Between two plates of a bird automaton stands an upright shaft. A cam lever near its foot rocks it 26° once in each song, and an arm near its top lays the bird down. Design the shaft.

Heights from the lower plate's top:
- lower plate: 1.5 mm thick, hole 1.2 mm;
- cam lever: 0.6 mm thick, from 0.7 to 1.3;
- upper plate: from 14.6 to 16.1, hole 2.0 mm;
- the arm with its hub: from 19.2 to 22.6.

Lever and arm both have 2 mm bores, and both must keep their angle to each other within a fraction of a degree, also after the arm has been off for service. A set screw in the hub presses on the shaft.

The torque is up to 15 N mm. The teeth of a turning barrel pass 1.8 mm from the shaft's axis. Oiled, indoors, 150 a year.

Two parts far apart on the shaft must share one angle. So both seats get a flat, 0.65 mm from the axis and on the same side, milled in one set-up. The lever's bore has a flat to match, 0.67 mm from the axis. That alone would leave about 3.2° of play each way, as the lever can also shift 0.02 mm off centre, so it is soldered to the shaft as well and stays on it. Only the arm comes off, and its set screw finds the same direction every time.

The shaft is C45 steel, turned from both ends, 24.1 mm long. The lower pivot is 1.16 mm and the seats and upper journal are 1.96, each 0.04 under its hole.

Between the lever and the upper plate the body is 2.6 mm. Its lower shoulder, at 1.3 mm, stops the lever at its height. Its upper one lies 0.05 under the upper plate, and the lower pivot's shoulder 0.05 above the lower plate, which makes 0.1 of end play. At 1.3 mm radius the body clears the barrel's teeth by 0.5.

Strength is no issue: 15 N mm in a 1.96 mm shaft is about 10 MPa, and under 20 at the flats. The upper end stands 0.1 mm above the arm.

The part in FreeCAD (millimetres):

```python
"""Lift arbor. Its axis is Z, and the lower plate's top is at z = 11."""

import FreeCAD as App
import Part
from FreeCAD import Vector

CASE_Z = 8.5
PANEL_T = 1
BASE_Z = CASE_Z + PANEL_T
PLATE_T = 1.5
UPPER_Z = 25.6
PLAY = 0.04
END_PLAY = 0.05
DECK, UPPER_TOP = BASE_Z + PLATE_T, UPPER_Z + PLATE_T
MODULE = 0.3
LIFT_TEETH = 14
CAM_Z = 11.5
CAM_T = 1
LEVER_T = 0.8
PIVOT = 1.2
JOURNAL = 2
LIFT_Z = 36
RACK_D = 2
RACK_PITCH_LINE = RACK_D / 2 - MODULE
LIFT_RACK_Z = LIFT_Z - MODULE * LIFT_TEETH / 2 - RACK_PITCH_LINE
FOLLOWER_T = 0.6
ARBOR_BODY = 2.6
FLAT = 0.65
FOLLOWERS = {"lift": (135, 7.5, 11.7, -1), "turn": (30, 10, 13.4, 1), "pitch": (280, 7.5, 13.6, -1), "air": (224, 6, 15.2, 1), "stop": (2, 9, 15, -1)}
CAM_LEVEL = {name: CAM_Z + k * CAM_T for k, name in enumerate(FOLLOWERS)}
ARM_Z = {"lift": LIFT_RACK_Z - LEVER_T / 2, "turn": UPPER_TOP + 1.3, "air": UPPER_TOP + 0.2, "stop": UPPER_TOP + 0.2}
HUB_H = 2.6


def steps(z0, *stages, lead=0.1):
    """Turned piece from its stages (diameter, up to z), with a lead-in at both ends."""
    pieces, z = [], z0
    for d, top in stages:
        pieces.append(Part.makeCylinder(d / 2, top - z, Vector(0, 0, z)))
        z = top
    body = pieces[0].multiFuse(pieces[1:]).removeSplitter()
    ends = [e for e in body.Edges if min(abs(e.CenterOfMass.z - z0), abs(e.CenterOfMass.z - z)) < 1e-4]
    return body.makeChamfer(lead, ends)


def follower_z(name):
    return CAM_LEVEL[name] + (CAM_T - FOLLOWER_T) / 2


def hub_z(name):
    return ARM_Z[name] + (-HUB_H if name == "lift" else LEVER_T)


def arbor_top(name):
    return max(ARM_Z[name] + LEVER_T, hub_z(name) + HUB_H) + 0.1


def lever_arbor(name):
    return steps(BASE_Z + 0.1, (PIVOT - PLAY, DECK + END_PLAY), (JOURNAL - PLAY, follower_z(name) + FOLLOWER_T), (ARBOR_BODY, UPPER_Z - END_PLAY), (JOURNAL - PLAY, arbor_top(name)))


def arbor_flats(name):
    return [(BASE_Z + 0.1, follower_z(name) + FOLLOWER_T), (min(ARM_Z[name], hub_z(name)) - 0.1, arbor_top(name))]


name = "lift"

arbor = lever_arbor(name)
for low, high in arbor_flats(name):
    arbor = arbor.cut(Part.makeBox(2, 4, high - low, Vector(FLAT, -2, low)))

result = arbor.removeSplitter()
Part.show(result)
```
